- Holds the arc-splitting plates over one pole of a 400 V breaker and leads hot gas upward.
- Datum: pole's middle (x), opening's front edge (y), pole block's top (z).
- Opening: 71 wide, narrowing to 70.2 at front and rear; 90.8 deep. The next pole is 95 mm away.
- Threads in the block: M4 at x ±41.2, y 13.5; M5 at x ±24, y 102.5.
- Fourteen steel plates, 61.2 wide, 68 high, 2 thick, from y 7.5 at 5.5 pitch, z −83 to −15. They go in from above.
- Baffle on the plates: 62.8 x 84.6, up to z 13.5. A cap closes it there, with 3.5 mm tapping screws at x ±37, y 82.5.
- An arc horn 50 wide stands inside at y 84.5 to 86.5, up to z −66.
- Bursts of arc heat and pressure. 9,000 a year.

An arc would melt a thermoplastic, so the housing is pressed in BMC, a thermoset that also insulates.

A shaft 69.6 x 90 hangs in the opening down to z −89. A wider head rests on the block and takes the screws: two ears in front and a 5 mm foot behind, stiffened by three ribs.

The plates slide into grooves from above. These are 62.6 x 3.3 at the top and narrow with the core's draft to about 61.4 x 2.1, so the plates enter easily and end up held. The grooves stop at z −83 and carry the plates. About 3.4 mm of wall remains behind them.

Above the plates the shaft widens to 63.6 and leaves a ledge for the baffle. The passage runs through to the foot, so one core forms it, and the horn fits inside. Draft runs both ways from the seat, where the tool parts. The cap's screws cut into 3 mm holes, 12 deep.

CAD program (CadQuery, mm):

```python
"""Chute housing; here the opening's front edge is at y = 123.5 and the pole block's top at z = 347."""

import cadquery as cq

SIDES = (1, -1)  # right, left
DRAFT = 1
DEEP_DRAFT = 0.5
BODY_Z = (66, 347)
CHUTE_Y, SPLITTER_Z = (124, 214), (264, 332)
SPLITTER_YS = [131 + 5.5 * k for k in range(14)]
CHUTE_FOOT = 258
CHUTE_TOP = 360.5
CAP_SCREWS = [(s * 37, 206) for s in SIDES]
CHUTE_BOLTS, CHUTE_EAR_D = [(s * 41.2, 137) for s in SIDES], 11.4  # M4, through cap and housing into the pole block
CHUTE_SCREWS = [(s * 24, 226) for s in SIDES]


def level(z):
    return cq.Workplane("XY", origin=(0, 0, z))


def rect(z, width, y0, y1, r):
    """A rectangle with rounded corners at height z, centred on x = 0."""
    sketch = cq.Sketch().rect(width, y1 - y0).vertices().fillet(r)
    return cq.Workplane("XY", origin=(0, (y0 + y1) / 2, z)).placeSketch(sketch)


front, rear = CHUTE_Y
seat = BODY_Z[1]
middle, length = (front + rear) / 2, rear - front - 5

rib_profile = (
    cq.Workplane("YZ", origin=(-40, 0, 0))
    .polyline([
        (rear - 2, seat + 4),
        (230, seat + 4),
        (220, seat + 7),
        (218, CHUTE_TOP - 5),
        (rear - 2, CHUTE_TOP - 5),
    ])
    .close()
    .extrude(80)
    .edges(cq.selectors.NearestToPointSelector((0, 218, CHUTE_TOP - 5)))
    .fillet(3)
)
ribs = (
    level(seat + 4)
    .pushPoints([(x, rear + 8) for x in (-36, 0, 36)])
    .rect(4, 24)
    .extrude(CHUTE_TOP - 2 - (seat + 4), taper=DRAFT)
    .intersect(rib_profile)
)

housing = (
    rect(seat, 69.6, front, rear, 2)
    .extrude(CHUTE_FOOT - seat, taper=DEEP_DRAFT)
    .union(rect(seat, 84, front - 3, rear, 3).extrude(CHUTE_TOP - seat, taper=DRAFT))
    .union(level(seat).pushPoints(CHUTE_BOLTS).circle(CHUTE_EAR_D / 2).extrude(CHUTE_TOP - seat, taper=DRAFT))
    .union(rect(seat, 80, rear - 8, 237, 4).extrude(5, taper=DRAFT))
    .union(ribs)
)

housing = (
    housing
    .cut(level(CHUTE_TOP).center(0, middle).rect(57, length).extrude(CHUTE_FOOT - CHUTE_TOP, taper=DEEP_DRAFT))
    .cut(level(CHUTE_TOP).center(0, middle).rect(63.6, length).extrude(SPLITTER_Z[1] - CHUTE_TOP, taper=DEEP_DRAFT))
    .cut(
        level(SPLITTER_Z[1])
        .pushPoints([(0, y) for y in SPLITTER_YS])
        .rect(62.6, 3.3)
        .extrude(SPLITTER_Z[0] - SPLITTER_Z[1], taper=DEEP_DRAFT)
    )
    .cut(level(CHUTE_TOP).pushPoints(CAP_SCREWS).circle(3 / 2).extrude(-12))
    .cut(level(seat).pushPoints(CHUTE_SCREWS).circle(5.5 / 2).extrude(5))
    .cut(level(CHUTE_TOP).pushPoints(CHUTE_BOLTS).circle(4.8 / 2).extrude(seat - CHUTE_TOP, taper=DEEP_DRAFT))
)

result = housing
```
